- This piece joins a drone's frame to the hinge of a front arm and leads the arm's cables through.
- Datum: the frame socket's outer face, on the arm's axis; x outward.
- Socket: bore 60.4 mm, from x 0 inward to a shoulder at x -66.
- Collar on the socket's face: bore 60.4 mm, to x 68.
- Hinge fork: bore 60.4 mm, from x 75 to a shoulder at x 159.
- Load: 1,046 N of lift at x 1,040, and up to 42 N·m of yaw torque.
- Inside run four cables of 8 mm, two of 4 and one of 3.
- Vibration, spray chemicals, rinsing.
- 600 a year.

The bending moment settles this piece. Where it leaves the collar, 1,046 N at 972 mm makes 1,017 N·m. A tube of 60 x 2 mm has a section modulus of 5,114 mm³, so the stress is 199 MPa. In 7075-T6 that is well under half of yield.

It is sawn from drawn tube to 225 mm, so it reaches both shoulders. The bores of 60.4 leave 0.2 mm all round for epoxy, which carries the load over the whole length of each seat. The 56 mm bore takes all seven cables.

Two pairs of 4.9 mm holes, at x 53 and x 87, take blind rivets that fix the angle while the epoxy cures. They lie on the horizontal diameter, the neutral axis for lift, so they cost almost no bending strength. The tube is anodised after drilling.

CAD program (build123d, mm):

```python
"""Front stub."""

from build123d import *

TURN = {"+Z": Rot(0, 0, 0), "-Z": Rot(180, 0, 0), "+X": Rot(0, 90, 0), "-X": Rot(0, -90, 0), "+Y": Rot(-90, 0, 0), "-Y": Rot(90, 0, 0)}
CUT = Mode.SUBTRACT


def seat(x, y, z, facing="+Z"):
    """A place on a face; its z points out of the material."""
    return Pos(x, y, z) * TURN[facing]


def each(frames, places):
    """Every place in every frame."""
    return [frame * place for frame in frames for place in places]


def lifted(seats, by):
    return each(seats, [Pos(0, 0, by)])


FRONT_PIN = 260
TUBE_D = 60
TUBE_WALL = 2
RIVET_HOLE = 4.9
SOCKET_BORE = 66
COLLAR_RIVET_X = 53
FORK_SEAT = -101
FORK_RIVET_X = -173


def peg(places, d, z0, z1, mode=Mode.ADD):
    with Locations(*lifted(places, (z0 + z1) / 2)):
        Cylinder(d / 2, abs(z1 - z0), mode=mode)


def drill(seats, d, depth):
    peg(seats, d, -depth, 0, CUT)


ALONG_X = TURN["+X"]


def tube(d, wall, start, end, *holes):
    """A tube along x. Its holes lie along y, on the neutral axis: place, diameter, and one wall or two."""
    with BuildPart() as piece:
        peg([ALONG_X], d, start, end)
        peg([ALONG_X], d - 2 * wall, start, end, CUT)
        for x, size, walls in holes:
            drill([seat(x, d / 2, 0, "+Y")], size, walls * d / 2)
    return piece.part


length = FRONT_PIN

result = tube(TUBE_D, TUBE_WALL, -SOCKET_BORE, length + FORK_SEAT, (COLLAR_RIVET_X, RIVET_HOLE, 2), (length + FORK_RIVET_X, RIVET_HOLE, 2))
```
